Where a cable enters the sealed elbow housing of an underwater arm, its gland would sit at the bottom of a deep socket. This part brings it within reach.

- The socket has a 3 mm stainless floor with a Ø12.1 hole; its mouth is 26 mm above the floor.
- The gland has an M10 × 1 thread 6 mm long and a 13 mm hexagon, and seals with an O-ring on the face it is screwed against.
- An open spanner must turn the gland before the arm tube is fitted.
- The arm tube then slides over gland and neck; a ring inside it leaves Ø19.5 free.
- The cable is Ø5.5, and its cores continue down into the housing.
- The joint with the floor must be watertight at 50 m.
- We need 30 a year.

The gland has to clear the socket's mouth, so the neck stands 27 mm above the floor, 1 mm higher than the mouth. A spanner then reaches the hexagon from the side.

It is turned from stainless 316, the same metal as the floor, for a sound weld. A Ø12 spigot, 3 mm long, fills the floor's hole and is welded from below. The shoulder above it sets the height.

The body is Ø14. That leaves 2 mm of wall round the M10 thread and a flat end face for the gland's O-ring. It also leaves 2.75 mm all round when the tube's inner ring passes over.

The Ø9 bore gives the cable's cores an easy way down. The thread hole is 8 mm deep for the gland's 6 mm, so the gland seats on its face before it reaches the bottom.

The model, in FreeCAD:

```python
"""Arm gland neck."""

import FreeCAD as App
import Part
from FreeCAD import Vector

FINE = 1  # pitch of all housing and gland threads
BIG_GLAND = dict(d=10, thread=6)
BIG_NECK = dict(d=14, spigot=12, length=27, gland=BIG_GLAND)  # a neck lifts its gland out of the socket, where a spanner reaches it
SOCKET_FLOOR = 3


def outline(*corners):
    """Half section for a revolve about Z. A corner is (diameter, z) or (diameter, z, chamfer)."""
    plain = [Vector(c[0] / 2, 0, c[1]) for c in corners]
    points = []
    for k, corner in enumerate(corners):
        here, beside = plain[k], (plain[k - 1], plain[(k + 1) % len(plain)])
        points += [here + (other - here).normalize() * corner[2] for other in beside] if len(corner) > 2 else [here]
    return Part.Face(Part.makePolygon(points + [points[0]]))


n = BIG_NECK
gland = n["gland"]

bore = gland["d"] - FINE
thread_end = n["length"] - (gland["thread"] + 2 * FINE)
section = outline(
    (bore, -SOCKET_FLOOR, 0.3),
    (n["spigot"], -SOCKET_FLOOR, 0.3),
    (n["spigot"], 0),
    (n["d"], 0),
    (n["d"], n["length"], 0.3),
    (gland["d"], n["length"]),
    (gland["d"], thread_end),
    (bore, thread_end),
)
neck = section.revolve(Vector(0, 0, 0), Vector(0, 0, 1), 360)

result = neck
Part.show(result)
```
